This part joins a pump's wet end to its motor and encloses the spinning drive magnet. The motor is later cast in epoxy, whose front face is the datum; sizes run forward on the shaft axis. Angles start at the right, seen from the front, with 90 degrees on top.
- Motor frame: two posts at -7.5 mm, 27 mm above and below the axis, for M4 screws. Its nose tapers from 28 mm at the foot to 27.6 mm at its end, at -5 mm. An O-ring 28 x 2.5 mm round the nose lies on a face at -12.5 mm and must be pressed.
- Magnet carrier: 58.6 mm across, up to 45 mm.
- Pump housing: seats at 47 mm, with a spigot 65 mm across and 5 mm long. The spigot has a 3.4 mm notch at 0 degrees, from 42 to 45 mm, so that it fits one way only. An O-ring 65 x 2.5 mm seals the joint.
- Screws on an 84 mm circle: four M5 at 0, 90, 180 and 270 degrees, each pulled with 160 N, and two M4 at ±35 degrees.

It may stand in seawater and must never work loose from the epoxy.

The part is a deep cup with bosses, so it is injection moulded, in PBT-GF30. Flange and anchor rib at one end and screw bosses at the other would lock it in a mould that opens along the axis. The mould therefore parts lengthwise, with a slide into each end. The slide at the mouth also shapes the sides of the bosses, which are drafted toward it, because the two halves would catch behind them.

The room inside is 65.2 mm across at the mouth and drafted toward the floor, which leaves more than 2 mm round most of the carrier. Walls are 3 mm or more over most of the barrel. The 3 mm floor rests on the motor's posts, and a sleeve behind it presses the nose's O-ring to 1.9 mm. A step of the same depth at the mouth seats the housing's O-ring.

A rib about 1.8 mm high runs up the wall to 44.5 mm, still 1.5 mm clear of the carrier, and enters the spigot's notch. Six bosses are cored for threaded inserts.

Behind the flange a rib 2 mm high circles the barrel. The epoxy shrinks onto it and holds the bracket. The flange also carries an 11 mm wide tab on top.

The model, in CadQuery:

```python
"""Bracket."""

from math import cos, radians, sin, tan
import cadquery as cq

WALL = 3
DRAFT = 0.6
PLAY = 0.1
BRACKET_L, BARREL_R, MOUTH_R = 47, 35.3, 36.8
FLANGE_R, FLANGE_T, FLANGE_CONE = 39.5, 3, 2
TAB_W, TAB_TOP = 11, 48.5
BOLT_R, BOSS_D, BOSS_L, BOSS_NECK = 42, 11, 14, 5
FLOOR_AT = -7.5
ANCHOR_AT, ANCHOR_T, ANCHOR_H = -4.2, 2.4, 2  # a rib round the stub, which the epoxy shrinks onto
INDEX_W, INDEX_H, INDEX_L = 3.4, 2.3, 2.5  # a rib in a notch of the spigot lets the housing seat one way only
KEEPER_ANGLES = (-35, 35)  # two screws keep the housing on while the cover is off
SPIGOT_R = 32.5
SPIGOT_L = 5
LEAD_IN = 0.5
SEAL_R = 35.6
SEAL_W = 1.9
CHAMBER_R = SPIGOT_R + PLAY
STACK_AT = -39
STACK_L = 38
SKIRT_H = 7.5
NOSE_R = 14
TIE_R = 27
TIE_HOLE = 4.5
TIE_ANGLES = (90, 270)
FRONT_FRAME_AT = STACK_AT + STACK_L / 2
NOSE_SEAL_AT = FRONT_FRAME_AT + SKIRT_H
BOSS_INSERT, SHORT_INSERT = (5, 8), (4, 6)


def lean(depth, angle=DRAFT):
    """How far a drafted wall leans over its depth."""
    return depth * tan(radians(angle))


def polar(radius, angle):
    return radius * cos(radians(angle)), radius * sin(radians(angle))


def core_pin(diameter, length):
    """A drafted round, widest at its foot."""
    return cq.Solid.makeCone(diameter / 2, diameter / 2 - lean(length), length)


def round_axis(radius, angles):
    return [cq.Location((0, 0, 0), (0, 0, 1), angle) * cq.Location((radius, 0, 0)) for angle in angles]


BOLTS, KEEPERS = round_axis(BOLT_R, range(0, 360, 90)), round_axis(BOLT_R, KEEPER_ANGLES)


def screw_boss(length):
    """A boss with the neck that ties it to the wall."""
    neck_l = BOLT_R - SEAL_R - LEAD_IN
    return (
        cq.Workplane("XY")
        .center(-neck_l / 2, 0)
        .rect(neck_l, BOSS_NECK)
        .extrude(length, taper=DRAFT)
        .union(core_pin(BOSS_D, length))
    )


def magnet_room():
    """The dry room inside the bracket, with the seal seat at its mouth."""
    floor = FLOOR_AT + WALL
    corner = (CHAMBER_R - lean(BRACKET_L - floor), floor)
    return (
        cq.Workplane("XZ")
        .polyline([
            (0, NOSE_SEAL_AT), (NOSE_R + PLAY, NOSE_SEAL_AT), (NOSE_R - PLAY, floor), corner,
            (CHAMBER_R, BRACKET_L - SEAL_W), (SEAL_R - lean(SEAL_W), BRACKET_L - SEAL_W),
            (SEAL_R, BRACKET_L), (0, BRACKET_L),
        ])
        .close()
        .revolve(360, (0, 0, 0), (0, 1, 0))
        .edges(cq.selectors.RadiusNthSelector(2))  # the corner of floor and wall
        .fillet(0.8)
    )


def bracket_body():
    boss_at, seal_at = BRACKET_L - BOSS_L, NOSE_SEAL_AT + SEAL_W
    root = (BARREL_R, FLANGE_T + FLANGE_CONE)
    gland = [(0, seal_at), (NOSE_R + WALL, seal_at), (NOSE_R + WALL + LEAD_IN, FLOOR_AT)]  # presses the nose's O-ring onto the frame
    anchor = [(BARREL_R, ANCHOR_AT - ANCHOR_T / 2), (BARREL_R + ANCHOR_H, ANCHOR_AT - ANCHOR_T / 3),
              (BARREL_R + ANCHOR_H, ANCHOR_AT + ANCHOR_T / 3), (BARREL_R, ANCHOR_AT + ANCHOR_T / 2)]
    body = (
        cq.Workplane("XZ")
        .polyline([
            *gland, (BARREL_R, FLOOR_AT), *anchor, (BARREL_R, -LEAD_IN), (FLANGE_R, 0), (FLANGE_R, FLANGE_T), root,
            (MOUTH_R + lean(BOSS_L), boss_at), (MOUTH_R, BRACKET_L), (0, BRACKET_L),
        ])
        .close()
        .revolve(360, (0, 0, 0), (0, 1, 0))
        .edges(cq.selectors.NearestToPointSelector((0, 0, root[1])))
        .fillet(WALL)
    )
    # tab on top of the flange
    tab = cq.Workplane("XY").center(0, TAB_TOP - TAB_W).slot2D(2 * TAB_W, TAB_W, 90).extrude(FLANGE_T)
    body = body.union(tab)
    boss = screw_boss(BOSS_L).val()
    for place in BOLTS + KEEPERS:
        body = body.union(boss.moved(cq.Location((0, 0, boss_at)) * place))
    return body


bracket = bracket_body().cut(magnet_room())

# index rib
index_rib = (
    cq.Workplane("XY", origin=(CHAMBER_R, 0, FLOOR_AT + WALL))
    .rect(2 * INDEX_H, INDEX_W)
    .extrude(BRACKET_L - SPIGOT_L + INDEX_L - FLOOR_AT - WALL, taper=DRAFT)
)
bracket = bracket.union(index_rib)

for places, (d, _) in ((BOLTS, BOSS_INSERT), (KEEPERS, SHORT_INSERT)):
    pin = core_pin(d + 1, BOSS_L - WALL).moved(cq.Location((0, 0, 0), (1, 0, 0), 180))
    for place in places:
        bracket = bracket.cut(pin.moved(cq.Location((0, 0, BRACKET_L)) * place))

tie_holes = (
    cq.Workplane("XY", origin=(0, 0, FLOOR_AT - WALL))
    .pushPoints([polar(TIE_R, angle) for angle in TIE_ANGLES])
    .circle(TIE_HOLE / 2)
    .extrude(BRACKET_L)
)
bracket = bracket.cut(tie_holes)

result = bracket
```
